A satellite antenna of 28 g has to stand clear above a drone's tank, on a mast that must not ring with the rotors: they turn at up to 47 times a second, and their blades pass at 58 Hz or more in flight. The mast is bonded into a base with an 8 mm bore, 35 mm deep; measured from the floor of that bore, the antenna's seat is at 226 mm, and its own socket is 8.04 mm wide and reaches 11 mm down over the mast. A 3 mm lead runs down inside, the mast stands outdoors in spray, and 400 are needed a year.

The mast's own frequency has to fall between 47 and 58 Hz, so stiffness decides the wall and the material. The two sockets already call for a tube of 7.94 mm.

With a 1 mm wall in 7075-T6, the free length to the antenna's middle is about 198 mm and the stiffness 3EI/L³ is 3.7 N/mm. Under 31 g, counting part of the tube, that gives about 55 Hz. Some give in the base will lower it a little, so a tap test should confirm it.

The 5.9 mm bore passes the lead. The piece is a plain 226 mm length sawn from tube and anodised. It has no holes, so nothing weakens it where it leaves the base.

The part in build123d (millimetres):

```python
"""Mast."""

import math
from build123d import *

MAST_WALL = 1
MAST_FOOT = 0
MAST_TOP = 226
MAST_D = 7.938
CUT = Mode.SUBTRACT


def sin(angle):
    return math.sin(math.radians(angle))


def cos(angle):
    return math.cos(math.radians(angle))


def polar(radius, angle):
    return radius * cos(angle), radius * sin(angle)


def rod(d, start, end, mode=Mode.ADD):
    """A round boss or a drilled hole between two points."""
    way = Vector(end) - Vector(start)
    with Locations(Plane(start, z_dir=way).location):
        Cylinder(d / 2, way.length, align=(Align.CENTER, Align.CENTER, Align.MIN), mode=mode)


def post(d, z0, z1, places=((0, 0),), mode=Mode.ADD):
    """Upright bosses or holes."""
    with Locations(*[(x, y, (z0 + z1) / 2) for x, y in places]):
        Cylinder(d / 2, abs(z1 - z0), mode=mode)


def make_tube(d, wall, start, end, holes=()):
    """A length of tube along z. Holes are (z, diameter, angle round the tube, through both walls)."""
    with BuildPart() as tube:
        post(d, start, end)
        post(d - 2 * wall, start, end, mode=CUT)
        for z, size, angle, through in holes:
            rod(size, (*polar(d, angle), z), (*polar(-d * through, angle), z), CUT)
    return tube.part


MAST_TUBE = (MAST_D, MAST_WALL, MAST_FOOT, MAST_TOP)

result = make_tube(*MAST_TUBE)
```
